Three of these gears roll between a central gear and a fixed ring in a 5:1 servo gearbox, each turning on a pin.

- Centre gear: 24 teeth, right-hand. Ring: 96 internal teeth, left-hand. Both normal module 0.7, 20°, helix 10°, 19 wide.
- Pin axis 21.32 from the gearbox axis.
- Bearing: fifteen loose needles, 3 x 17.8, directly between the 11.52 hardened pin and this gear.
- Window 19.3 high, with a washer 21 x 0.5 at each end; 0.2 to 0.4 total end float.
- Tooth load 860 N per mesh rated, 1,720 N peak; the pin carries twice that.
- 1,600 rpm on the pin for 20,000 hours, greased for life.
- Backlash matters: tooth thinning and needle play must stay in the micrometres.
- Flank grinding is not available.
- 6,000 a year.

The bore is a bearing race and the rim is a gear, so both need a hard skin over a tough core. 31CrMoV9 is turned from bar and the bore ground. The teeth are hobbed on an arbor in that bore, which keeps them concentric. After plasma nitriding the bore is honed.

Centre distance and ring fix 36 teeth, left-handed. The 18 mm width leaves 0.3 mm of float between the washers. It gives an overlap of 18 x sin 10° / (π x 0.7) = 1.4, so load passes smoothly from tooth to tooth.

The bore is 17.525 mm: pin, two needles and 0.005 mm of play. That leaves 3.2 mm of steel below the tooth roots. Each tooth is thinned by only 0.006 mm. Hobbing and nitriding scatter by more than that, so the planets are gauged and matched in sets with their sun and ring, and the needles are picked by grade to hold the play.

Both tooth ends are chamfered 0.5 mm at the tips, which eases the gear into mesh. The chamfer stops about 1.1 mm above the roots, so the hob's burr on the flanks' ends is brushed off before nitriding.

CAD program (build123d, mm):

```python
"""Planet."""

from math import acos, cos, degrees, hypot, pi, radians, tan
from build123d import *

EDGE = 0.5
PRESS = 0.02
MODULE, PRESSURE_ANGLE, HELIX, THINNING = 0.7, 20, 10, 0.006
SUN_TEETH = 24
PLANET_TEETH = 36
PLANET_W = 18
FACE_MODULE = MODULE / cos(radians(HELIX))
SUN_D, PLANET_D = (FACE_MODULE * teeth + 2 * MODULE for teeth in (SUN_TEETH, PLANET_TEETH))
PIN_D = 11.5
NEEDLE_D = 3
NEEDLE_PLAY = 0.005
PLANET_BORE = PIN_D + PRESS + 2 * NEEDLE_D + NEEDLE_PLAY


def ramp(d, z, way, depth, length):
    """Turns a cone on the rim of diameter d at height z; way is 1 on an upper end and -1 on a lower one."""
    r = d / 2
    with BuildSketch(Plane.XZ, mode=Mode.PRIVATE) as corner:
        Polygon((r - depth, z), (r + depth, z - 2 * way * length), (r + depth, z), align=None)
    revolve(corner.sketch, Axis.Z, mode=Mode.SUBTRACT)


def lead(teeth):
    """The length in which a gear's helix makes one turn."""
    return pi * FACE_MODULE * teeth / tan(radians(HELIX))


def helical_gear(teeth, width, hand, phase=0, addendum=1, dedendum=1.25, thinning=THINNING):
    """An involute gear centred on the origin; at mid-face a tooth stands phase pitches from +x."""
    pitch_r = FACE_MODULE * teeth / 2
    base_r = pitch_r / hypot(1, tan(radians(PRESSURE_ANGLE)) / cos(radians(HELIX)))
    root_r, tip_r = pitch_r - dedendum * MODULE, pitch_r + addendum * MODULE
    twist = hand * 360 * width / lead(teeth)

    def involute(r):
        angle = acos(min(1, base_r / r))
        return tan(angle) - angle

    def flank(tooth, side):
        middle = 2 * pi * (tooth + phase) / teeth - radians(twist / 2)
        half = (pi * FACE_MODULE / 2 - thinning) / (2 * pitch_r) + involute(pitch_r)
        radii = [root_r + (tip_r - root_r) * k / 7 for k in range(8)]
        return [Vector(r, 0).rotate(Axis.Z, degrees(middle + side * (half - involute(r)))) for r in radii]

    with BuildSketch(Plane.XY.offset(-width / 2)) as section:
        with BuildLine():
            for tooth in range(teeth):
                rising, falling = flank(tooth, -1), flank(tooth, 1)
                Spline(rising)
                RadiusArc(rising[-1], falling[-1], -tip_r)
                Spline(falling)
                RadiusArc(falling[0], flank(tooth + 1, -1)[0], -root_r)
        make_face()
    return Solid.extrude_linear_with_rotation(section.sketch.face(), (0, 0, -width / 2), (0, 0, width), twist)


teeth = helical_gear(PLANET_TEETH, PLANET_W, -1, phase=0.5)
with BuildPart() as planet:
    add(teeth)
    Hole(PLANET_BORE / 2)
    for way in (-1, 1):
        ramp(PLANET_D, way * PLANET_W / 2, way, EDGE, EDGE)

result = planet.part
```
